Corner post for a child's doll cradle, 4,000 a year of this hand. Datum: centre of the foot; z up, x outward along the bed, y towards the other post of that end.

- Below: a flat runner 20 mm wide, whose 4 mm wood screw rises 30 mm up the z axis.
- At y = 10: the shoulders of two end rails. Their glued, round-ended tenons are 6.9 wide, 14.9 high and 14 long, centred at z = 74.5 and 201.5.
- At x = -10: the shoulders of two side rails, with dry stubs 6.8 x 14.8 x 4 at the same heights.
- Along x at z = 86.5 and 213.5: 4 x 50 countersunk screws, head 8 mm, which enter from outside and need 30 mm in the side rails.

A child's push puts 50 N along x at z = 227. Nothing may rise above z = 228. Hands will hold the top.

A 50 mm screw with 30 mm in the rail leaves 20 for the post, and the shoulders stand 10 mm from its axis, so it is 20 mm square. Maple suits the small joints. The push gives 50 N x 153 mm = 7.6 N m at the lower joint, under 10 MPa even with the holes.

The mortises are 7 x 15 mm and 0.5 mm deeper than their tenons, so the shoulders close first. That leaves 2 mm of wood between the glued mortise and the dry one, which keeps glue out of the dry joint. The 4.5 mm screw holes pass 2.25 mm above the mortises and are countersunk 8.5 mm, which sets the heads just below the face. The foot has a 2.8 mm pilot, 33 mm deep.

The post is cut from planed strip, routed, bored in a jig and oiled. It is 228 mm tall, with a top rounded to 14.5 mm radius and edges eased by 1 mm.

CAD program (FreeCAD, mm):

```python
"""Right-hand post."""

import FreeCAD as App
import Part
from FreeCAD import Vector

HEIGHT = 270
EASE = 1  # eased edges of posts, arches and runners
POST, CROWN_R = 20, 14.5  # square section; radius of the top
LOWER_Z, UPPER_Z = 121.5, 248.5  # middles of the rails
TENON_T, TENON_H, TENON_Z = 7, 15, -5  # section of every round-ended mortise; its height from the middle of the rail
TENON_L = 14
STUB_L = 4
TIP_ROOM = 0.5
RUNNER_H = 42
POST_L = HEIGHT - RUNNER_H
SCREW_Z = 7  # from the middle of a side rail: the screw passes above the tenons
CLEAR_D, PILOT_D, PILOT_DEPTH, SINK_D = 4.5, 2.8, 33, 8.5  # its holes


def post_face(x, y, above):
    """Places on the face of a post that looks toward (x, y), so far above the middles of both rails"""
    return [Vector(x * POST / 2, y * POST / 2, above - RUNNER_H + z) for z in (LOWER_Z, UPPER_Z)]


def mortise(place, x, y, depth):
    """Round-ended upright mortise, sunk into the face that looks toward (x, y)"""
    side = Vector(-y, x, 0) * (TENON_T / 2)
    up = Vector(0, 0, (TENON_H - TENON_T) / 2)
    tip = Vector(0, 0, TENON_H / 2)
    a, b = place + up + side, place + up - side
    c, d = place - up - side, place - up + side
    outline = Part.Wire([
        Part.Arc(a, place + tip, b).toShape(),
        Part.LineSegment(b, c).toShape(),
        Part.Arc(c, place - tip, d).toShape(),
        Part.LineSegment(d, a).toShape(),
    ])
    return Part.Face(outline).extrude(Vector(-x, -y, 0) * depth)


hand = 1

post = Part.makeBox(POST, POST, POST_L, Vector(-POST / 2, -POST / 2, 0))
post = post.makeFillet(EASE, [e for e in post.Edges if abs(e.Curve.Direction.z) > 0.5])

# rounded top with eased edges
crown_z = POST_L - CROWN_R
profile = [
    (CROWN_R, POST / 2 - EASE),
    (CROWN_R - 2 * EASE, POST / 2 + EASE),
    (CROWN_R + POST, POST / 2 + EASE),
    (CROWN_R + POST, -POST / 2 - EASE),
    (CROWN_R - 2 * EASE, -POST / 2 - EASE),
    (CROWN_R, -POST / 2 + EASE),
]
outline = Part.makePolygon([Vector(x, y, crown_z) for x, y in profile + profile[:1]])
crown = Part.Face(outline).revolve(Vector(0, 0, crown_z), Vector(0, -1, 0), 180)
post = post.cut(crown)

for (x, y), tenon in (((0, 1), TENON_L), ((-hand, 0), STUB_L)):  # mortises
    for place in post_face(x, y, TENON_Z):
        post = post.cut(mortise(place, x, y, tenon + TIP_ROOM))

inward = Vector(-hand, 0, 0)
for place in post_face(hand, 0, SCREW_Z):
    post = post.cut(Part.makeCylinder(CLEAR_D / 2, POST, place, inward))
    post = post.cut(Part.makeCone(SINK_D / 2, 0, SINK_D / 2, place, inward))
post = post.cut(Part.makeCylinder(PILOT_D / 2, PILOT_DEPTH))

result = post.removeSplitter()
Part.show(result)
```
